- Intermediate gear of a linear actuator: driven by the motor's pinion, it drives the next wheel.
- Turns on a fixed steel pin, 2.5 mm across, which ends at z 24. Datum z 0 is the gear case's front face.
- Room along the pin: from a boss face at z 7 to the cover at z 27. Both may serve as end stops.
- Motor pinion: brass, module 0.5, 11 teeth, shift +0.3, centre distance 11.25 mm, teeth from z 4.5 to 10.5.
- Next wheel: glass-filled nylon, module 0.5, 35 teeth, shift -0.3, centre distance 11.75 mm, teeth from z 11 to 16.5.
- Pressure angle 20°. Stall torque at the motor pinion is 32 mNm; speed up to 1950 rpm, both ways.
- Greased, 5 to 40 °C. Yearly need: 5,000.

The centre distances give 34 teeth on the wheel and 12 on the pinion. Both are moulded in one piece, so no joint has to carry the torque. Acetal slides well on the steel pin and is unlike both of its mates, brass and nylon.

At stall the pinion passes on 32 x 34 / 11 = 99 mNm, or 33 N at 3 mm radius. Over a 5.5 mm face, with a tooth form factor of 0.37, that is 33 / (5.5 x 0.5 x 0.37) = 32 MPa. The wheel carries only 11.6 N and is 3 mm wide.

Thick plastic sinks as it cools, so the wheel is recessed to a 2 mm web inside its rim. A slim tapered hub runs on from the pinion toward the cover. It keeps the gear in place with 0.2 mm play at each end, without a clip. The bore is 2.57 mm for a free fit on the pin.

The model, in CadQuery:

```python
"""First gear. Its z 0 is the wheel's face toward the boss, at z 7.2 from the gear case's front face."""

from math import acos, cos, pi, radians, sin, tan
import cadquery as cq

CASE_L = 27
CORE_DRAFT = 1
PIN_BOSS_H = (7, 10.8)
SHIFT, BACKLASH, PRESSURE_ANGLE = 0.3, 0.06, 20
PINIONS = [(0.5, 11, SHIFT), (0.5, 12, SHIFT), (0.6, 12, SHIFT)]
WHEELS = [(0.5, 34, -SHIFT), (0.5, 35, -SHIFT), (0.6, 33, -SHIFT)]
WHEEL_W, WHEEL_WEB, WHEEL_RIM, GEAR_HUB, END_PLAY = (3, 5.5), (2, 2.5), 1.5, 4.9, 0.2  # the faces are wide enough for the motor's stall
PINION_END = (16.8, 23.8)  # where the teeth of this pinion and the next gear's end, from the gear case's front face
GEAR_BORE = 2.57


def polar(radius, angle):
    return radius * cos(angle), radius * sin(angle)


def tip_radius(module, count, shift):
    return module * (count / 2 + 1 + shift)


def teeth(module, count, shift):
    """Involute outline with a tooth on +x."""
    alpha, tip = radians(PRESSURE_ANGLE), tip_radius(module, count, shift)
    root, base = tip - 2.25 * module, module * count / 2 * cos(alpha)
    thick = (pi / 2 + 2 * shift * tan(alpha) - BACKLASH / module) / count + tan(alpha) - alpha
    radii = [root + (tip - root) * i / 6 for i in range(7)]
    flank = [(r, thick - tan(roll) + roll) for r in radii for roll in [acos(min(1, base / r))]]
    outline = cq.Workplane("XY")
    for i in range(count):
        middle, pitch = 2 * pi * i / count, 2 * pi / count
        rise = [polar(r, middle - half) for r, half in flank]
        fall = [polar(r, middle + half) for r, half in reversed(flank)]
        outline = (
            outline.spline(rise)
            .threePointArc(polar(tip, middle), fall[0])
            .spline(fall)
            .threePointArc(polar(root, middle + pitch / 2), polar(root, middle + pitch - flank[0][1]))
        )
    return outline.close()


i = 0

x = PIN_BOSS_H[i] + END_PLAY
length = CASE_L - END_PLAY - x

wheel = (
    teeth(*WHEELS[i])
    .extrude(WHEEL_W[i])
    .faces(">Z")
    .workplane()
    .hole(2 * (tip_radius(*WHEELS[i]) - 2.25 * WHEELS[i][0] - WHEEL_RIM), WHEEL_W[i] - WHEEL_WEB[i])
)
boss = cq.Solid.makeCone(tip_radius(*PINIONS[i + 1]) + 0.6, tip_radius(*PINIONS[i + 1]) + 0.3, WHEEL_W[i])
pinion = teeth(*PINIONS[i + 1]).extrude(PINION_END[i] - x)
hub = cq.Solid.makeCone(GEAR_HUB / 2, GEAR_HUB / 2 - length * tan(radians(CORE_DRAFT)), length)
bore = cq.Workplane("XY").circle(GEAR_BORE / 2).extrude(length)

result = wheel.union(boss).union(pinion).union(hub).cut(bore)
```
